Above the gate to the fuses of a 10 kV kiosk, a cross member has to join two steel jambs 830 mm apart and 60 mm deep, and carry the front edge of the switch cell's floor, whose underside is 1305.5 mm above the kiosk's base. Measured back from the front face of the jambs, a fixed panel above the gate has a flange that ends at 25 mm; the block for the gate's stay and the striker for its lock catch hang from the member's underside at 1275.5 mm height. The stay pivots 191 mm from the hinge jamb, and a 250 N push on the open gate's edge, 836 mm from the hinge and against a lever of 132 mm, loads it with 250 x 836 / 132 = 1.6 kN, level; 150 a year.

Between the cell floor and the parts that hang below there are exactly 30 mm, and in depth the jambs leave 35 mm behind the panel's flange. A 30 x 30 x 2 square tube in S235 fits both. It lies against the flange, so it also closes the joint between panel and floor.

The stay decides the section. With the ends taken as free to turn, 1600 N at 191 mm from one end of the 830 mm length gives 1600 x 191 x 639 / 830 = 235,000 N mm. Over a section modulus of about 1800 mm³ that is 130 MPa, against a yield of 235.

The stay also pulls well below the member's axis and tries to twist it. A closed tube resists this, where an open angle of the same size would turn. Both ends are sawn square and welded between the jambs, and the tube has no holes.

CAD program (build123d, mm):

```python
"""Gate lintel, along X. The origin is at its middle: 40 mm behind the front face of the jambs and 1290.5 mm above the kiosk's base."""

from functools import cache
from build123d import *

SKIN = 2
LINTEL = 30
GATE_Y = (-500, 330)


def tube(length, w, h, wall, plane=Plane.YZ):
    with BuildSketch(plane) as section:
        RectangleRounded(w, h, 2 * wall)
        RectangleRounded(w - 2 * wall, h - 2 * wall, wall, mode=Mode.SUBTRACT)
    extrude(section.sketch, amount=length / 2, both=True)


GATE_W = GATE_Y[1] - GATE_Y[0]


@cache
def make_gate_lintel():
    with BuildPart() as part:
        tube(GATE_W, LINTEL, LINTEL, SKIN)
    return part.part


result = make_gate_lintel()
```
